Every gripper on a 5 kg robot bolts to this body, whose tool face follows ISO 9409-1-50-4-M6: a 63 mm spigot, a 31.5 mm recess, four M6 threads on a 50 mm circle from 45°, and a 6 mm dowel hole at 180°. Heights count from that face. At 28 mm a ring 75 mm across closes the body; it has a centring collar of just under 56 mm, 1.5 mm high, and twelve M2.5 screws on a 63 mm circle, every 30° from 15°, which reach 4.7 mm in. Inside lies a round circuit board, 54 mm across, with parts on both faces and two M2.5 screws 23.5 mm from the axis, at 90° and 270°. An M8 x 1 socket with an 8 mm thread points outward at 180°, at 21.5 mm. Peak torque is 50 N m; grippers are changed often. 2,000 a year.

The standard fixes one face; the task is to fit board and socket behind it without breaking into its holes. The body is turned from 6061-T6 bar, because face, spigot and recess must run true to each other, and anodised against wear from changing grippers.

The room inside is 56 mm across and ends in a ledge at 15 mm, where the board rests. The M6 threads are 9 mm deep; their drilled ends stop about 3 mm short of the ledge. A well of 41 mm, 3 mm deeper, takes the parts under the board and leaves a 6 mm floor over the recess.

The wall round the room is 9.5 mm thick. Its rim holds the twelve M2.5 threads, 5.5 mm deep, and its side takes the socket's thread. An 11 mm flat, 1 mm deep, gives the socket a square seat. The mouths of the tool face's holes are chamfered by 0.3 mm, and tumbling softens the remaining edges.

CAD program (CadQuery, mm):

```python
"""Tool flange.

The tool face looks down and lies at z = -94: add 94 to z for the height over that face.
The joint behind this part gives it two radii: neck_r, its outside, and coupling_r, the circle of its rim's screws.
"""

import math
import cadquery as cq

TOOL_FACE = -94
FINE_BREAK = 0.3
PITCH = {2.5: 0.45, 6: 1}
neck_r, coupling_r = 37.5, 31.5

TOOL_SEAM, TOOL_LEDGE, TOOL_FLOOR = -66, -79, -82
TOOL_ROOM_R = 28
TOOL_WELL_R = 20.5
ISO_SPIGOT_D, ISO_SPIGOT, ISO_RECESS_D, ISO_RECESS, ISO_CIRCLE_R = 63, 6.5, 31.5, 6, 25
ISO_ANGLES, ISO_THREAD, ISO_DOWEL_D, ISO_DOWEL_ANGLE, ISO_DOWEL = (45, 135, 225, 315), 9, 6, 180, 7
TOOL_SCREW_ANGLES = range(15, 360, 30)
TOOL_BOARD_HOLES = ((0, -23.5), (0, 23.5))
TOOL_SOCKET_Z, TOOL_SOCKET_SEAT, TOOL_SOCKET_FACE_D = -72.5, 36.5, 11


def polar(r, angle):
    return r * math.cos(math.radians(angle)), r * math.sin(math.radians(angle))


def circle_of(r, angles):
    """Places on a bolt circle."""
    return [polar(r, a) for a in angles]


def drilled_depth(size, depth):
    return depth + 2 * PITCH[size]


def tapped(size, depth):
    """A blind tapped hole below z = 0, with its drilled run-out and point."""
    core, end = (size - PITCH[size]) / 2, -drilled_depth(size, depth)
    return (
        cq.Workplane("XZ")
        .polyline([(0, 0), (size / 2, 0), (size / 2, -depth), (core, -depth), (core, end), (0, end - core * math.tan(math.radians(20)))])
        .close()
        .revolve(360, (0, 0), (0, 1))
    )


def countersink(d):
    """A 90 degree cone below z = 0, which breaks a hole's mouth."""
    return cq.Workplane("XZ").polyline([(0, 0), (d / 2, 0), (0, -d / 2)]).close().revolve(360, (0, 0), (0, 1))


def placed(tool, plane, points):
    """Copies of a tool at points of a plane."""
    return cq.Workplane(plane).pushPoints(points).eachpoint(lambda loc: tool.val().moved(loc), True)


TOOL_SOCKET = cq.Plane((-TOOL_SOCKET_SEAT, 0, TOOL_SOCKET_Z), (0, 1, 0), (-1, 0, 0))
TOOL_THREAD = 5.5
ISO_PLANE = cq.Plane((0, 0, TOOL_FACE), (1, 0, 0), (0, 0, -1))
SEAM_PLANE = cq.Plane((0, 0, TOOL_SEAM), (1, 0, 0), (0, 0, 1))
LEDGE_PLANE = cq.Plane((0, 0, TOOL_LEDGE), (1, 0, 0), (0, 0, 1))
ISO_MOUTHS, ISO_MOUTH_D = circle_of(ISO_CIRCLE_R, (*ISO_ANGLES, ISO_DOWEL_ANGLE)), ISO_DOWEL_D + 2 * FINE_BREAK


def make_tool_flange():
    shoulder = TOOL_FACE + ISO_SPIGOT
    inner_edge = cq.selectors.RadiusNthSelector(0)

    # neck and spigot
    body = (
        cq.Workplane("XY", origin=(0, 0, shoulder))
        .circle(neck_r)
        .extrude(TOOL_SEAM - shoulder)
        .faces("<Z").chamfer(1.2)
        .faces(">Z").chamfer(0.3)
        .faces("<Z").workplane()
        .circle(ISO_SPIGOT_D / 2)
        .extrude(ISO_SPIGOT)
        .faces("<Z").chamfer(0.8)
    )

    # recess in the tool face
    body = (
        body.faces("<Z").workplane()
        .circle(ISO_RECESS_D / 2)
        .cutBlind(-ISO_RECESS)
        .faces("<Z").edges(inner_edge).chamfer(0.5)
    )

    # room and well
    body = (
        body.faces(">Z").workplane()
        .circle(TOOL_ROOM_R)
        .cutBlind(TOOL_LEDGE - TOOL_SEAM)
        .faces(">Z").workplane()
        .circle(TOOL_WELL_R)
        .cutBlind(TOOL_FLOOR - TOOL_SEAM)
        .faces(">Z").edges(inner_edge).chamfer(0.4)
        .faces(cq.selectors.NearestToPointSelector((0, 0, TOOL_LEDGE))).edges(inner_edge).chamfer(FINE_BREAK)
    )

    # threads and dowel hole of the tool face
    dowel = polar(ISO_CIRCLE_R, ISO_DOWEL_ANGLE)
    body = (
        body.cut(placed(tapped(6, ISO_THREAD), ISO_PLANE, circle_of(ISO_CIRCLE_R, ISO_ANGLES)))
        .cut(cq.Workplane(ISO_PLANE).moveTo(*dowel).circle(ISO_DOWEL_D / 2).extrude(-ISO_DOWEL))
        .cut(cq.Workplane(ISO_PLANE).moveTo(*dowel).circle(ISO_DOWEL_D / 2 - 0.1).extrude(-(ISO_DOWEL + 1)))
        .cut(placed(countersink(ISO_MOUTH_D), ISO_PLANE, ISO_MOUTHS))
    )

    # threads of the rim and of the board
    screw = tapped(2.5, TOOL_THREAD)
    body = (
        body.cut(placed(screw, SEAM_PLANE, circle_of(coupling_r, TOOL_SCREW_ANGLES)))
        .cut(placed(screw, LEDGE_PLANE, TOOL_BOARD_HOLES))
    )

    # socket in the side
    return (
        body.cut(cq.Workplane(TOOL_SOCKET).circle(8 / 2).extrude(-10))
        .cut(cq.Workplane(TOOL_SOCKET).circle(TOOL_SOCKET_FACE_D / 2).extrude(3))
    )


result = make_tool_flange()
```
